We need a cover for the front of a wedge-shaped base, and for the front half of its upright face. Measure from the upright face and from the underside of the flange above it. The wedge is a right triangle with 117.6 mm legs; its 45° slope sits on another housing. Its front face lies 2.5 mm behind the flange's edge, and the wedge is 117 mm deep. Next to the upright face, over a width of 2.5 mm, the front is cut back by at least 2 mm.

Two M3 threads in the front face lie 65 mm back and 5 mm down, and 34.5 mm back and 43.5 mm down. A wiring room, 6 to 28 mm back and 3.5 to 52.5 mm down, opens to the front. Its foam gasket stands 1 mm proud and must be pressed flush without being dragged sideways. A cable leaves at the middle of the upright face, directly under the flange: keep 33 mm of width and 10 mm of height free. A separate piece covers the rear half. Coolant splashes everywhere. 400 a year.

The gasket must be pressed and not dragged, so the cover has to go straight on from the front. An L with a single bend does that and closes half the upright face as well.

I take 2.5 mm 5052-H32, laser cut, bent and hard anodised. That thickness fills the step, so the outside lies flush with the flange, and it holds a 6.7 mm countersink for each M3 head. The alloy bends well at the 3 mm inside radius. The short side stands 0.5 mm off the upright face, and the bend clears the wedge's cut-back corner by 0.3 mm.

The edges stand at least 0.3 mm off the flange and the slope, so the sheet rests on the wedge's front and not on its edges. The short side ends 0.3 mm before the middle, which leaves a seam for the rear piece. A corner cut-out, 10 mm deep, clears half the cable's opening.

Both screws lie on one side of the wiring room. The bend stiffens the free edge beyond it; the seal there is to be tested.

The model, in CadQuery:

```python
"""Cover. Covers the front and half the upright face of the wedge, and goes straight onto its gasket.

The wedge's upright face is at x = -10.5, the flange's underside at z = -19 and the middle at y = 0.
Back is -x, down is -z, and the front faces -y.
"""

import math
import cadquery as cq

WIDTH = 122
SLOPE = 45  # between the wedge's slope and the flange
BASE_RISE = 104  # square to the wedge's slope, from there to the origin
FLANGE_T = 19
NOTCH_W = 33
NOTCH_R = 3.5
COVER_X, COVER_T, COVER_BEND_R, COVER_GAP = -10, 2.5, 3, 0.3
COVER_NOTCH, COVER_SEAM = 10, 0.6  # depth of the cut-out for the cable; gap between front and rear cover on the upright face
COVER_SCREWS = [(-75.5, -24), (-45, -62.5)]  # alike on both sides
SIN = math.sin(math.radians(SLOPE))
SIDE = WIDTH / 2
WEDGE_Y = SIDE - COVER_T

M3_CLEAR = 3.4
COUNTERSINK_D = 6.72  # ISO 10642 M3


def wall_x(z, rise):
    """x where the plane that lies rise above the base's slope reaches the height z."""
    return (rise - BASE_RISE) / SIN - z


COVER_TOP = -FLANGE_T - COVER_GAP
COVER_BEND_X = COVER_X - COVER_BEND_R
COVER_BEND_Y = COVER_BEND_R - WEDGE_Y
COVER_FOOT = wall_x(COVER_BEND_X, COVER_GAP)
COVER_TIP = wall_x(COVER_TOP - COVER_T, COVER_GAP)

outline = (
    cq.Workplane("XZ")
    .polyline([
        (COVER_TIP, 0),
        (COVER_TIP, COVER_TOP - COVER_T),
        (COVER_BEND_X, COVER_FOOT),
        (COVER_BEND_X, -2 * WIDTH),
        (0, -2 * WIDTH),
        (0, 0),
    ])
    .close()
    .extrude(WIDTH, both=True)
)

notch = (
    cq.Workplane("YZ", origin=(COVER_X, 0, COVER_TOP))
    .rect(NOTCH_W, 2 * COVER_NOTCH)
    .extrude(-COVER_X, both=True)
    .edges("|X")
    .fillet(NOTCH_R)
)

cover = (
    cq.Workplane("XY", origin=(0, 0, COVER_TOP))
    .moveTo(COVER_X + COVER_T, -COVER_SEAM / 2)
    .lineTo(COVER_X + COVER_T, COVER_BEND_Y)
    .tangentArcPoint((COVER_BEND_X, -SIDE), relative=False)
    .lineTo(-2 * WIDTH, -SIDE)
    .lineTo(-2 * WIDTH, -WEDGE_Y)
    .lineTo(COVER_BEND_X, -WEDGE_Y)
    .tangentArcPoint((COVER_X, COVER_BEND_Y), relative=False)
    .lineTo(COVER_X, -COVER_SEAM / 2)
    .close()
    .extrude(COVER_FOOT - COVER_TOP)
    .intersect(outline)
    .cut(notch)
)

# screw holes
cover = (
    cover.copyWorkplane(cq.Workplane("XZ", origin=(0, -SIDE, 0)))
    .pushPoints(COVER_SCREWS)
    .cskHole(M3_CLEAR, COUNTERSINK_D, 90)
)

result = cover
```
